A robot's fixed base has its end stop and oil drain in the open, just under the turning column. This guard covers half of the circle; a second one covers the other half. Heights count from the underside of the base, radii from the turning axis.

- The base offers a conical seat, radius 445 mm at height 100 narrowing to 439 at 122. A ledge at height 100 runs out to radius 452.
- M6 threads lie in the seat at height 112, at −86, −25, 55 and 86° from the guard's middle. They point 14.5° upward.
- Fixed lugs inside reach radius 406 at height 244. A boss sweeps radius 382 from height 280 up.
- The column's underside turns at height 308.
- Behind the base, 500 mm from the turning axis, stands a connector box, 470 mm wide and up to height 197.
- One person must be able to take the guard off while the robot stands.
- Paper dust, no load but knocks.
- 1,200 a year.

The seat and the lugs set the cone. From radius 445.2 at the foot to 393 at the top, it leans 14.5° and passes the lugs with about 2 mm to spare. It ends 5.5 mm under the turning column. With its screws out, the front guard is drawn straight off. The connector box bars that way to the rear one, which slides round to the front and follows.

I make it from 2 mm DC01 sheet, which rolls well and gives a guard of about 4.3 kg, light enough for one person. A moulded guard would need a large tool for 1,200 pieces. Unrolled, the half cone is a 45° sector of a ring, so it is laser cut flat with its holes and rolled along its rays. It needs no weld.

The arc is 179.8°, not 180°. That leaves about 1.6 mm at each seam along the foot, so two guards never jam against each other. Four 6.6 mm holes take the M6 screws near the foot, where the base backs the sheet. Paint protects the steel.

CAD program (build123d, mm):

```python
"""Base guard."""

import math
from typing import NamedTuple
from build123d import *

Z = Vector(0, 0, 1)
PITCH = {3: 0.5, 4: 0.7, 5: 0.8, 6: 1, 8: 1.25, 10: 1.5, 12: 1.75, 16: 2, 20: 2.5, 24: 3}
CLEAR = {3: 3.4, 4: 4.5, 5: 5.5, 6: 6.6, 8: 9, 10: 11, 12: 13.5, 16: 17.5, 24: 26}
CHAMFER_SLOPE, WINDOW_R = math.tan(math.radians(30)), 5  # the lead-in of a milled bore; the corners of a milled window


class Cut(NamedTuple):
    """A machined feature at each of its places, whose z points out of the metal.
    Holes (drill, tap, ream), chamfers and windows go down from the place; faces, bores, spigots, flats and keyseats have their floor there."""
    name: str
    kind: str
    places: list
    d: float
    depth: float
    span: float = 0  # the length of a flat, window or keyseat; the open diameter inside a face or bore; the rough one of a spigot; a fine pitch
    through: bool = False
    sink: float = 0  # the diameter of a countersink
    tip: float = 0.18  # the length of the drill's point over its diameter


def up(places, by):
    return [p * Pos(0, 0, by) for p in places]


def outline(corners, radius=0):
    """A polygon with its corners rounded to that radius, or to their own third number."""
    with BuildSketch() as flat:
        Polygon(*[corner[:2] for corner in corners], align=None)
        for corner in corners:
            if size := (*corner, radius)[2]:
                fillet(flat.vertices().sort_by_distance(corner[:2])[0], size)
    return flat.sketch


def revolved(points, at=Pos(), radius=0):
    """A solid of revolution from (r, z) corners; radius rounds those that lie off the axis and have no third number."""
    with BuildPart() as solid:
        with BuildSketch(Plane.XZ):
            add(outline([p if p[0] else (*p, 0) for p in points], radius))
        revolve(axis=Axis.Z)
    return at * solid.part


def disc(d, z0, z1, at=Pos()):
    return at * Solid.make_cylinder(d / 2, z1 - z0, Plane.XY.offset(z0))


def block(x0, x1, y0, y1, z0, z1):
    return Solid.make_box(x1 - x0, y1 - y0, z1 - z0, Plane((x0, y0, z0)))


def oval(x0, r0, x1, r1):
    """Two circles on the x axis and the tangents between them."""
    s = (r0 - r1) / (x1 - x0)
    c = math.sqrt(1 - s * s)
    a, b, d, e = (x0 + r0 * s, -r0 * c), (x1 + r1 * s, -r1 * c), (x1 + r1 * s, r1 * c), (x0 + r0 * s, r0 * c)
    with BuildSketch() as flat:
        with BuildLine():
            Line(a, b)
            ThreePointArc(b, (x1 + r1, 0), d)
            Line(d, e)
            ThreePointArc(e, (x0 - r0, 0), a)
        make_face()
    return flat.sketch.face()


def cutter(cut):
    """The room that one feature takes."""
    r = cut.d / 2
    if cut.kind in ("face", "bore"):
        return disc(cut.d, 0, cut.depth)
    if cut.kind == "spigot":
        return disc(cut.span, 0, cut.depth).cut(disc(cut.d, 0, cut.depth))
    if cut.kind == "flat":
        return block(-cut.span / 2, cut.span / 2, -r, r, 0, cut.depth)
    if cut.kind == "keyseat":
        return Solid.extrude(oval(r - cut.span / 2, r, cut.span / 2 - r, r), Z * cut.depth)
    if cut.kind == "window":
        return Solid.extrude(outline([(-cut.span / 2, -r), (cut.span / 2, -r), (cut.span / 2, r), (-cut.span / 2, r)], WINDOW_R).face(), -Z * cut.depth)
    if cut.kind == "chamfer":
        return revolved([(0, -cut.depth - 1), (r - CHAMFER_SLOPE, -cut.depth - 1), (r + cut.depth * CHAMFER_SLOPE, 0), (0, 0)])
    if cut.sink:
        return revolved([(0, 0), (0, -cut.depth), (r, -cut.depth), (r, r - cut.sink / 2), (cut.sink / 2, 0)])
    if cut.through:
        return disc(cut.d, -cut.depth, 0)
    if cut.kind == "drill":
        return revolved([(0, 0), (0, -cut.depth - cut.tip * cut.d), (r, -cut.depth), (r, 0)])
    core, deep = pilot(cut)
    return revolved([(0, 0), (0, -deep - cut.tip * core), (core / 2, -deep), (core / 2, -cut.depth), (r, -cut.depth), (r, 0)])


def pilot(cut):
    """Diameter and depth of the drill that goes before a tap or reamer."""
    return (round(cut.d - PITCH[cut.d], 1), cut.depth + 2.5 * PITCH[cut.d]) if cut.kind == "tap" else (cut.d - 0.3, cut.depth + 1.5)


def machine(cuts):
    """Takes the features out of the part that is being built."""
    if cuts:
        add([place * room for cut in cuts for room in [cutter(cut)] for place in cut.places], mode=Mode.SUBTRACT)


GUARD_FOOT, GUARD_TOP, GUARD_T, GUARD_SCREW_UP = (445.2, 100.5), (393, 302), 2, 12
GUARD_SLOPE = math.degrees(math.atan2(GUARD_FOOT[0] - GUARD_TOP[0], GUARD_TOP[1] - GUARD_FOOT[1]))
GUARD_ARC = 179.8
GUARD_SCREW_ANGLES = (-86, -25, 55, 86)


def on_guard(bearing, height):
    """A place on the guard's inside, so far up its slope."""
    return Rot(0, 0, bearing) * Pos(GUARD_FOOT[0], 0, GUARD_FOOT[1]) * Rot(0, 90 - GUARD_SLOPE, 0) * Pos(-height, 0)


GUARD_SCREWS = [on_guard(a, GUARD_SCREW_UP) for a in GUARD_SCREW_ANGLES]

slope = math.radians(GUARD_SLOPE)
with BuildPart() as shell:
    with BuildSketch(Plane.XZ.rotated((0, 0, -GUARD_ARC / 2))):
        Polygon(GUARD_TOP, GUARD_FOOT, *[(r + GUARD_T * math.cos(slope), z + GUARD_T * math.sin(slope)) for r, z in (GUARD_FOOT, GUARD_TOP)], align=None)
    revolve(axis=Axis.Z, revolution_arc=GUARD_ARC)
    machine([Cut("screws", "drill", up(GUARD_SCREWS, GUARD_T + 0.5), CLEAR[6], GUARD_T + 1, through=True)])

result = shell.part
```
